Six distance sensors look out through holes in a robot's head. Each board stands upright on a shelf, with a post in front of it. We need the part that backs it, so that a thumb can't push the sensor inward and each sensor can be changed alone.

Datum: shelf top, back face of the board, middle of the board.
- Board: 32 mm long, 15 mm high, standing 0.25 mm above the shelf.
- Two cable sockets on its back, each 7 mm long, centred 7 mm to either side. They stand 3 mm out, between 5.7 and 9.8 mm above the shelf, and their leads leave backward.
- Shelf: 3 mm thick, about 7.4 mm deep behind the board's middle and deeper toward its ends. It can be reached from below, and has two 2.4 mm screw holes for each board, 3 mm behind the board's back face and 13.5 mm to either side of its middle.

Load: 30 N on a capsule 7.5 mm off the middle, 7.75 mm above the shelf. Six a year.

The sockets fill the middle of the board's back, so the push has to be taken at its ends. Two buttresses, each 5 mm wide, stand there with 22 mm between them, which clears the sockets by 0.5 mm at each side. They are 13 mm high and 8 mm deep at the foot, and taper to 3 mm at the top. A 3 × 3 mm bar along the shelf, below the sockets, joins them into one part.

If one buttress took the whole thumb, its root would see 30 × 7.75 = 233 N mm. On 5 × 8 mm that is about 4.4 MPa, little for PA12.

Each buttress has a 1.6 mm pilot hole, 7 mm deep, from below. A 2 mm tapping screw comes up through the shelf, so two screws free one sensor. The holes' mouths are countersunk, so that the plastic raised by the screw doesn't hold the foot off the shelf. For six small pieces, nylon powder printing needs no tool.

The model, in CadQuery:

```python
"""Ranger keeper. Two buttresses back the board's ends and leave its sockets free."""

import cadquery as cq

PILOT = 1.6
RANGER_L = 32
KEEPER_DEEP = 8
KEEPER_H = 13
KEEPER_POST = 5
KEEPER_BAR = 3
KEEPER_SCREW_X, KEEPER_PILOT_L, KEEPER_CLEAR = -3, 7, 2.4

KEEPER_SCREWS = [(KEEPER_SCREW_X, side * (RANGER_L - KEEPER_POST) / 2) for side in (-1, 1)]

keeper = (
    cq.Workplane("XZ")
    .polyline([(0, 0), (0, KEEPER_H), (-KEEPER_BAR, KEEPER_H), (-KEEPER_DEEP, KEEPER_PILOT_L - 1), (-KEEPER_DEEP, 0)])
    .close()
    .extrude(RANGER_L / 2, both=True)
    .edges("|Y")
    .edges(">X")
    .fillet(0.5)
)
keeper = keeper.cut(
    cq.Workplane("XY", origin=(0, 0, KEEPER_BAR))
    .box(4 * KEEPER_DEEP, RANGER_L - 2 * KEEPER_POST, KEEPER_H, centered=(True, True, False))
)
keeper = keeper.cut(
    cq.Workplane("XY", origin=(-KEEPER_DEEP, 0, 0))
    .box(KEEPER_DEEP - KEEPER_BAR, RANGER_L - 2 * KEEPER_POST, KEEPER_BAR, centered=(False, True, False))
)
keeper = (
    keeper.faces("<Z")
    .workplane(origin=(0, 0, 0))
    .pushPoints(KEEPER_SCREWS)
    .cskHole(PILOT, KEEPER_CLEAR, 90, depth=KEEPER_PILOT_L)
)

result = keeper
```
